A small robot arm has a base too narrow for the plate it stands on. This piece goes between the two and spreads the load. Datum: the arm's vertical axis at the plate's top face, y to the rear.

- Below: a 5 mm plate, through which M4 × 14 countersunk screws come up at (±62, −38) and (±62, 40).
- Above: the arm's flat base, Ø95 with a nose 61 wide that ends at y = −56. Its M3 threads are at (±22, ±18) and lie 1.2 to 5.2 mm above its underside. M3 × 12 countersunk screws enter them from below.
- The arm is screwed on first, so its screws must not touch the plate.
- Tipping moment 2.9 N m.
- 2,000 a year, for dry classrooms.

An M4 × 14 screw through 5 mm of plate leaves 9 mm, so the adapter is 9 mm high and the tips end at its top. It is 145 × 105 mm, which puts material round the outer screws and brings the front edge level with the arm's nose.

Moulded ABS suits a wide, shallow piece. It is cored from below to a 2.5 mm skin, with 1.4 mm ribs that run through every screw boss.

The M4 threads are inserts, 5 mm across and 6 mm long, set in from the top. Each stands on a shoulder 3 mm above the underside, so the screw pulls it against plastic and not out of its hole. The load is 2.9 / (2 × 0.078) = 19 N a screw.

The M3 heads are sunk 2 mm. That keeps them off the plate and gives 3.8 mm of thread in the arm; flush heads would give only 1.8 mm.

The part in build123d (millimetres):

```python
"""Adapter."""

import math
from build123d import *

DRAFT = 1
RIB_DRAFT = 0.5
RIB = 1.4
SEAT_LAND = 2.6
SUNK_HEAD = 2.24  # of an ISO 10642 screw's thread
NOSE = 56
MOUNT_HOLES = [(x, y) for x in (-22, 22) for y in (-18, 18)]  # M3, into the arm's base
ADAPTER_WIDE, ADAPTER_REAR, ADAPTER, ADAPTER_SKIN = 145, 49, 9, 2.5
ADAPTER_HOLES = [(x, y) for x in (-62, 62) for y in (-38, 40)]  # M4
MOUNT_SINK = 2  # the M3 heads lie this far inside the adapter


def slope(degrees):
    return math.tan(math.radians(degrees))


def fin(x0, x1, y0, y1, z0, z1, draft=RIB_DRAFT, true_at=None, y_draft=None):
    """A rib that is thickest at its root z1, and has the given sizes at true_at (its tip z0, if left out)."""
    levels = []
    for z in (z0, z1):
        run = 2 * (z - (z0 if true_at is None else true_at)) * math.copysign(1, z1 - z0)
        levels.append(Wire.make_rect(x1 - x0 + run * slope(draft), y1 - y0 + run * slope(y_draft or draft), Plane(((x0 + x1) / 2, (y0 + y1) / 2, z))))
    return Solid.make_loft(levels, ruled=True)


def peg(x, y, d, z0, z1, draft=RIB_DRAFT):
    """A round boss or core pin: d across at z0, and wider toward z1."""
    place = Plane((x, y, z0), z_dir=(0, 0, z1 - z0))
    if not draft:
        return Solid.make_cylinder(d / 2, abs(z1 - z0), place)
    return Solid.make_cone(d / 2, d / 2 + slope(draft) * abs(z1 - z0), abs(z1 - z0), place)


def seat_hole(x, y, d, z0, z1):
    """A moulded hole that grips: true to size over a short land at z0, with draft beyond."""
    land = z0 + math.copysign(SEAT_LAND, z1 - z0)
    return peg(x, y, d, z0, land, 0) + peg(x, y, d, land, z1)


def countersink(x, y, d, z, way=1):
    """The seat of an ISO 10642 screw whose head is flush at z and whose shank points along way."""
    return Solid.make_cone(SUNK_HEAD * d / 2, d / 2, (SUNK_HEAD - 1) * d / 2, Plane((x, y, z), z_dir=(0, 0, way)))


deep, under = NOSE + ADAPTER_REAR, ADAPTER - ADAPTER_SKIN
left, rear = ADAPTER_WIDE / 2 - 1, ADAPTER_REAR - 1
with BuildPart() as adapter:
    with BuildSketch():
        with Locations((0, ADAPTER_REAR - deep / 2)):
            RectangleRounded(ADAPTER_WIDE, deep, 6)
    extrude(amount=ADAPTER, taper=DRAFT)
    fillet(adapter.faces().sort_by(Axis.Z)[-1].edges(), 1.5)
    with BuildSketch():  # cored out and ribbed from below
        with Locations((0, ADAPTER_REAR - deep / 2)):
            RectangleRounded(ADAPTER_WIDE - 2 * ADAPTER_SKIN, deep - 2 * ADAPTER_SKIN, 3.5)
    extrude(amount=under, taper=DRAFT, mode=Mode.SUBTRACT)
    add([fin(x - RIB / 2, x + RIB / 2, 1 - NOSE, rear, 0, under) for x in sorted({0, *(x for x, _ in MOUNT_HOLES + ADAPTER_HOLES)})])
    add([fin(-left, left, y - RIB / 2, y + RIB / 2, 0, under) for y in sorted({0, *(y for _, y in MOUNT_HOLES + ADAPTER_HOLES)})])
    add([peg(x, y, 9.5, 0, under) for x, y in MOUNT_HOLES + ADAPTER_HOLES])
    for x, y in MOUNT_HOLES:
        add([peg(x, y, 3.4, ADAPTER, 0), peg(x, y, 6.72, MOUNT_SINK, 0), countersink(x, y, 3, MOUNT_SINK)], mode=Mode.SUBTRACT)
    for x, y in ADAPTER_HOLES:
        add([peg(x, y, 4.3, 0, ADAPTER), seat_hole(x, y, 5, ADAPTER - 6, ADAPTER)], mode=Mode.SUBTRACT)

result = adapter.part
```
